The tyred wheels of our delivery robot show a bare motor boss. I'd like a white cap over it that looks finished and can be taken off with a hex key.

Take the boss's face as datum. The boss is 56 mm in diameter, with a pilot 30 mm in diameter standing 2 mm proud. M4 threads, 7.2 mm deep, lie on a 44 mm circle; three of them, 120° apart, are yours. The motor's rim lies 8 mm behind the datum and is 132 mm in diameter. The tyre begins at that diameter and turns with the cap. Stay within 10 mm outboard of the datum, because this is the robot's widest point.

It carries no load but knocks, and gets rain, mud and sun. We need 80 a year.

Eighty a year of a small domed shape suits printing in nylon powder, smoothed and lacquered white. PA12 takes knocks without cracking.

The cap is a shallow dome, 118 mm across, that rises 6 mm from the boss's face. Its wall is 2 mm. A skirt reaches back to 1 mm short of the motor's rim, so it hides the gap without rubbing. A hub ring with a 30.4 mm bore centres on the pilot.

Three slots, 9 mm wide and flared at the edge, divide the dome into petals. They give the cap its look, let mud out, and lead to the screws. Under each slot the hub ring keeps a 2 mm floor, on which a screw's head sits below the dome. An M4 x 8 screw then reaches 6 mm into the thread.

The model, in CadQuery:

```python
"""Wheel cover. z points outboard along the wheel's axis; the boss's face, the brief's datum, lies at z = 52."""

import math
import cadquery as cq

CLEAR = {3: 3.4, 4: 4.5, 5: 5.5, 6: 6.6, 8: 9}
BOSS_R = 28
BOSS_Z = 52
HUB_SCREW_R = 22
CAP_R, CAP_RIM, CAP_TOP, CAP_SLOT = 59, 52, 58, 9


def ring(inner, outer, low, high):
    return cq.Workplane("XY", origin=(0, 0, low)).circle(outer).circle(inner).extrude(high - low)


def dome_middle(radius, rim, top):
    """The middle point of an arc that leaves the axis level at top and falls to the rim."""
    drop = top - rim
    arc_r = (radius**2 + drop**2) / (2 * drop)
    angle = math.atan2(drop, radius)
    return arc_r * math.sin(angle), top - arc_r * (1 - math.cos(angle))


def three_arms(length, width, hub, height):
    """The Y between the petals of a wheel cover."""
    return (
        cq.Workplane("XY", origin=(0, 0, 40))
        .polarArray(length / 2, 0, 360, 3)
        .box(length, width, height, centered=(True, True, False))
        .edges("|Z")
        .edges(cq.selectors.BoxSelector((-width, -width, 39), (width, width, 41 + height)))
        .fillet(hub)
    )


def wheel_cap(radius, seat, rim, top, skirt_z):
    """A shallow dome on a hub ring that sits round the boss's pilot."""
    dome = (
        cq.Workplane("XZ")
        .moveTo(0, top)
        .threePointArc(dome_middle(radius - 2, rim, top), (radius - 2, rim))
        .lineTo(radius, rim - 2)
        .lineTo(radius, skirt_z)
        .lineTo(radius - 2, skirt_z)
        .lineTo(radius - 2, rim - 3)
        .lineTo(radius - 3, rim - 2)
        .threePointArc(dome_middle(radius - 3, rim - 2, top - 2), (0, top - 2))
        .close()
        .revolve(360, (0, 0, 0), (0, 1, 0))
    )
    screws = (
        cq.Workplane("XY", origin=(0, 0, seat))
        .polarArray(HUB_SCREW_R, 0, 360, 3)
        .circle(CLEAR[4] / 2)
        .extrude(10)
    )
    return dome.union(ring(15.2, BOSS_R, seat, top - 2.2)).cut(screws)


def make_wheel_cover():
    flares = (  # the arms flare at the rim
        cq.Workplane("XY", origin=(0, 0, 40))
        .polarArray(CAP_R + 3, 0, 360, 3)
        .circle(9)
        .extrude(30)
    )
    slot = three_arms(CAP_R + 5, CAP_SLOT, 10, 30).union(flares)
    slot = slot.cut(ring(15.2, BOSS_R, 40, BOSS_Z + 2))
    return wheel_cap(CAP_R, BOSS_Z, CAP_RIM, CAP_TOP, 45).cut(slot)


result = make_wheel_cover()
```
